- A soft bridge that closes the gap between a forearm pad and a hand pad on a sensing glove. It must never pull the hand pad, which carries a reference sensor.
- From the wrist's axis: the forearm pad ends 16 mm behind, the hand pad starts 26 mm ahead. Both have a bound edge to sew on, 5 mm deep, with its face 28.5 mm above the axis over the middle 32 mm. From there the pads curve down round the hand: 36 mm out toward the thumb the face is about 3 mm lower.
- Motion: 70° forward and back, 30° toward the little finger, 20° toward the thumb, in any mix. In the worst pose the thumb-side edge needs about 86 mm of length between the pads' edges.
- An electronics case overhangs the hand pad from 23.5 mm ahead of the axis, 1.4 mm above the bound edge's face.
- The pads are about 70 mm broad here.
- Sweat and washing. Quantity: 20 a year.

With the hand straight the pads' edges are 42 mm apart, yet the worst pose asks for 86 mm. The web must store at least 44 mm and give it up without force, so it is pleated, not elastic.

A pleat 8.5 mm high at 8 mm pitch stores 12.6 mm. Four store 50 mm, which makes 92 mm between the edges and leaves 6 mm spare. With 5 mm of lap on each binding, the cut piece is about 102 mm long and 66 mm wide. It sits 3 mm toward the thumb, the side that stretches most.

The cloth is 0.5 mm thick, so it folds at a 1.5 mm radius and passes under the overhanging case with about 1 mm to spare. The pleats stop short of the case, and only the flat end runs beneath it. The piece is laser-cut flat and then pleated.

The part in CadQuery (millimetres):

```python
"""Wrist web, drawn with the hand straight.

X points out of the back of the hand, Y along the arm to the fingers, Z across to the thumb.
The wrist's axis lies at X = -6, Y = 83, and Z = 0 is the web's own middle.
PAD_Y is a height along X; ARM_ENDS, HAND_PAD_Z and PLEAT_Z are places along Y.
The ends are drawn flat; the cloth follows the pads' curve once it is sewn down.
"""

import math
import cadquery as cq

FOLD_R = 1.5            # centre line of a sharp fold
STRETCH = 0.1           # the web sinks this far into the bindings it is sewn to
PAD_Y = 16.9
LINING_T, CORE_T, COVER_T = 1, 3, 1
PAD_T = LINING_T + CORE_T + COVER_T
HAND_PAD_Z = 109        # it clears the arm pad with the wrist bent right back
ARM_ENDS = (5, 67)
BINDING_T, BINDING_LEG = 0.6, 5
WEB_W = 66
WEB_T = 0.5
PLEATS, PLEAT_Z, PLEAT_PITCH, PLEAT_H = 4, 69, 8, 8.5  # they unfold as the wrist bends forward and sideways


def tape_line(*rounds):
    """A tape's centre line past rounds (x, y, radius): a positive radius turns left, and the ends have none."""
    runs = []
    for (x0, y0, r0), (x1, y1, r1) in zip(rounds, rounds[1:]):
        heading = math.atan2(y1 - y0, x1 - x0) - math.asin((r1 - r0) / math.hypot(x1 - x0, y1 - y0))
        left_x, left_y = -math.sin(heading), math.cos(heading)
        runs.append(((x0 - left_x * r0, y0 - left_y * r0), (x1 - left_x * r1, y1 - left_y * r1)))
    line = cq.Workplane("XY").moveTo(*runs[0][0]).lineTo(*runs[0][1])
    for begin, end in runs[1:]:
        line = line.tangentArcPoint(begin, relative=False).lineTo(*end)
    return line.wire()


def web_path():
    """From binding to binding, in pleats, so that it never pulls or pushes the hand pad."""
    y = PAD_Y + PAD_T + BINDING_T + WEB_T / 2 - STRETCH
    folds = [(y + PLEAT_H - FOLD_R, PLEAT_Z + k * PLEAT_PITCH / 2, FOLD_R) if k % 2 else (y + FOLD_R, PLEAT_Z + k * PLEAT_PITCH / 2, -FOLD_R) for k in range(2 * PLEATS + 1)]
    return tape_line((y, ARM_ENDS[1] - BINDING_LEG, 0), *folds, (y, HAND_PAD_Z + BINDING_LEG, 0))


path = web_path()
start = path.val().startPoint().toTuple()

result = cq.Workplane("ZX", origin=start).rect(WEB_W, WEB_T).sweep(path)
```
